A robot's neck holds a servo, a fork and cables that visitors shouldn't see or touch. Two of these pieces together cover it, and they must go on after the head is fitted.

- Below, the cover lies round a ring on the chest, 106 mm across and 6 mm high.
- Above, it lies round a plate under the head, 94 mm across and 6 mm thick. The plate's top is 122 mm above the foot of the ring. Hook tape stuck round ring and plate holds the cover's hems, which can be peeled off again.
- The head nods 25° each way about an axis 72 mm above the foot of the ring, and turns 60° each way.
- At the level of that axis, moving parts reach 39 mm from the neck's centre.
- It must look slim and dark, and must not load the nodding servo noticeably.
- Quantity: 20 a year.

Nodding is what decides the material. When the head tips forward 25°, the distance between the two hems at the back grows from 110 to about 129 mm, or 17%. A rigid cover would need sliding shells for that. A stretch knit about 1 mm thick follows it with little force.

The neck can't be threaded through a closed tube once the head is on. Each piece is therefore half of the cover, split down both sides, and front and back panels are the same. One side is sewn, and the other closes with hook-and-loop tape once the cover is round the neck.

Panels that only met edge to edge would leave no cloth for seam or lap. Both side edges of each panel therefore run 15 mm past the middle, and the panels lap by about 30 mm on each side. One lap is sewn flat, and the other takes closing tape 20 mm wide. The upper layer of a lap lies outside, so the cover loses no room within. The program draws one panel alone, as it lies on the pad. The closing tape goes on in short pieces, because the sides lengthen by about 10% when the head turns 60°.

The panel is shaped over a pad, so that it keeps a waist without being pulled tight. It starts straight for 6 mm at the 106 mm ring, narrows to 82 mm a little above the nodding axis, and widens again to 94 mm for a straight upper hem. At the axis itself it is 84 mm across, which leaves 3 mm to the moving parts with the head straight.

The part in CadQuery (millimetres):

```python
"""Neck sleeve, front panel. z counts from the floor under the robot, so the foot of the chest's ring is at 1166; -y is the front."""

import cadquery as cq

CLOTH = 1
SIDE_LAP = 15  # each side edge runs this far past the middle, for the seam and the closing tape
CHEST_TOP = 1166
NECK_SLEEVE = [(z, d, d, d / 2 - 1) for z, d in ((CHEST_TOP, 106), (1172, 106), (1176, 105.6), (1185, 102), (1197, 95), (1210, 97), (1224, 90), (1238, 84), (1251, 82), (1264, 88), (1275, 93), (1282, 94), (1288, 94))]


def rounded(width, depth, radius):
    return cq.Sketch().rect(width, depth).vertices().fillet(radius)


def slab(width, depth, radius, z, thickness):
    """A rounded rectangle at height z, extruded upwards."""
    return cq.Workplane("XY", origin=(0, 0, z)).placeSketch(rounded(width, depth, radius)).extrude(thickness)


def lofted(rows):
    """A smooth body through rows of (z, width, depth, corner radius)."""
    sections = [rounded(width, depth, radius).moved(cq.Location(cq.Vector(0, 0, z))) for z, width, depth, radius in rows]
    wires = [face.outerWire() for section in sections for face in section]
    return cq.Workplane(obj=cq.Solid.makeLoft(wires))


def sleeve_body(rows, longer=0, by=0):
    """What a cloth sleeve lies on: smooth through the rows, with a straight hem at each end."""
    rows = [(z, width + 2 * by, depth + 2 * by, radius + by) for z, width, depth, radius in rows]
    return (
        lofted(rows[1:-1])
        .union(slab(*rows[0][1:], rows[0][0] - longer, rows[1][0] - rows[0][0] + longer))
        .union(slab(*rows[-1][1:], rows[-2][0], rows[-1][0] - rows[-2][0] + longer))
    )


def half_sleeve(rows):
    """The front panel of a cloth sleeve, with cloth to lap the back panel on both sides."""
    bottom, top = rows[0][0], rows[-1][0]
    size = 2 * (top - bottom)
    back = cq.Workplane("XZ", origin=(0, SIDE_LAP, (bottom + top) / 2)).rect(size, size).extrude(-size)
    return sleeve_body(rows, by=CLOTH).cut(sleeve_body(rows, 1)).cut(back)


def make_neck_sleeve():
    return half_sleeve(NECK_SLEEVE)


result = make_neck_sleeve()
```
